A hook-and-loop strap, 16 mm wide and 1 mm thick, holds the battery of a model racing car down on its floor plate. Design the anchor that the strap passes through. One stands on each side of the battery, so we need 1600 a year.

The floor is 3 mm thick and its underside must stay flush, because the car runs 7 mm above the road. Measured from the top of the floor, the inner anchor has 30 mm of headroom below a turning shaft. The outer one sits in a gap in the bodywork that is 32 mm long.

Owners pull the strap to about 50 N, and as it doubles back round the anchor, the anchor sees 100 N upward. The strap must thread through by hand with the anchor in place.

The strap can't go under the floor, so the anchor is a small bridge on top of it: 30 mm long, 6 mm thick and 8.5 mm high, milled from 7075 aluminium and anodised.

The opening under the bar is 19 mm wide and 3.5 mm high. That gives the strap 1.5 mm of play on each side and room to be pushed through. Its upper corners are rounded to 1.7 mm for the cutter.

The bar above is 5 mm deep. With 100 N spread over the strap's 16 mm, in the middle of the 19 mm opening, the moment is 100 x (19 / 4 - 16 / 8) = 275 Nmm, and the stress 275 / (6 x 5² / 6) = 11 MPa.

Each foot is tapped M3 for a countersunk screw from below, 12 mm from the middle. The holes run right through, so they are easy to tap and clean.

The part in OpenSCAD (millimetres):

```openscad
// Strap anchor.

$fn = 96;

SIDES = [1, -1];
STRAP_W = 16;
BRIDGE = [30, 6, 8.5];
BRIDGE_GAP = 3.5;
BRIDGE_FOOT = 12;
TAP = 3;

eps = 0.01;

module strap_gap() {
    rotate([90, 0, 0])
        linear_extrude(BRIDGE[1] + 2 * eps, center = true)
            offset(r = 1.7)
                offset(delta = -1.7)
                    square([STRAP_W + 3, 2 * BRIDGE_GAP], center = true);
}

difference() {
    translate([-BRIDGE[0] / 2, -BRIDGE[1] / 2, 0])
        cube(BRIDGE);

    strap_gap();

    for (s = SIDES)
        translate([s * BRIDGE_FOOT, 0, -eps])
            cylinder(d = TAP, h = BRIDGE[2] + 2 * eps);
}
```
